On the right flank of a driverless vehicle a glowing panel shows behind a slot in the skin, 85 to 119 mm above the floor. Light enters it from below: it stands in a 5.2 mm wide channel that runs 215 mm either side of the middle, with its seat 54 and its top 65 above the floor. At the rear a scanner's case starts 223 mm from the middle and is 63 high, and its round head, 23 mm across, stands 258 from the middle. At the front the next side's panel crosses at 250. Ears of the lifting frame come down to 133 above the floor, from 152 to 212 either side of the middle, and fingers need 25 mm under them. 24 a year.

The panel must carry light up from its edge and send it outward, so it is 5 mm light-guide acrylic with a white film on its back. Laser cutting gives any outline without tooling, and the beam polishes the edge that takes in the light.

It runs from 54 to 115 mm above the floor, which fills most of the slot. Beyond 145 mm from the middle the top drops to 108. That gives 133 − 108 = 25 mm for fingers under the ears; at 115 there would be only 18.

The rear end stops 246 mm from the middle, just short of the scanner's head. Its lower corner is cut away up to 64, from the channel's end outward, to pass 1 mm over the scanner's case and let leads through. The front end stops at 230, 20 mm short of the next panel.

The part in CadQuery (millimetres):

```python
"""Hinge diffuser, drawn lying flat: x runs forward from the vehicle's middle, y is the height above the floor, and the back lies on z = 0."""

import cadquery as cq

PANEL_T = 5
DIFFUSER_FROM, DIFFUSER_TO, DIFFUSER_Z, DIFFUSER_TOP = -246, 230, 54, 115
DIFFUSER_NOTCH = (-215, 64)  # way for leads and a scanner
DIFFUSER_STEP = (145, 108)  # finger room under the lifting frame's ears


def make_diffuser():
    """Light-guide sheet: it carries the light up from its lower edge, and a white film on its back throws it outward."""
    notch_x, notch_y = DIFFUSER_NOTCH
    start, top = DIFFUSER_STEP
    return (
        cq.Workplane("XY")
        .polyline([
            (notch_x, DIFFUSER_Z),
            (DIFFUSER_TO, DIFFUSER_Z),
            (DIFFUSER_TO, top),
            (start, top),
            (start, DIFFUSER_TOP),
            (-start, DIFFUSER_TOP),
            (-start, top),
            (DIFFUSER_FROM, top),
            (DIFFUSER_FROM, notch_y),
            (notch_x, notch_y),
        ])
        .close()
        .extrude(PANEL_T)
    )


result = make_diffuser()
```
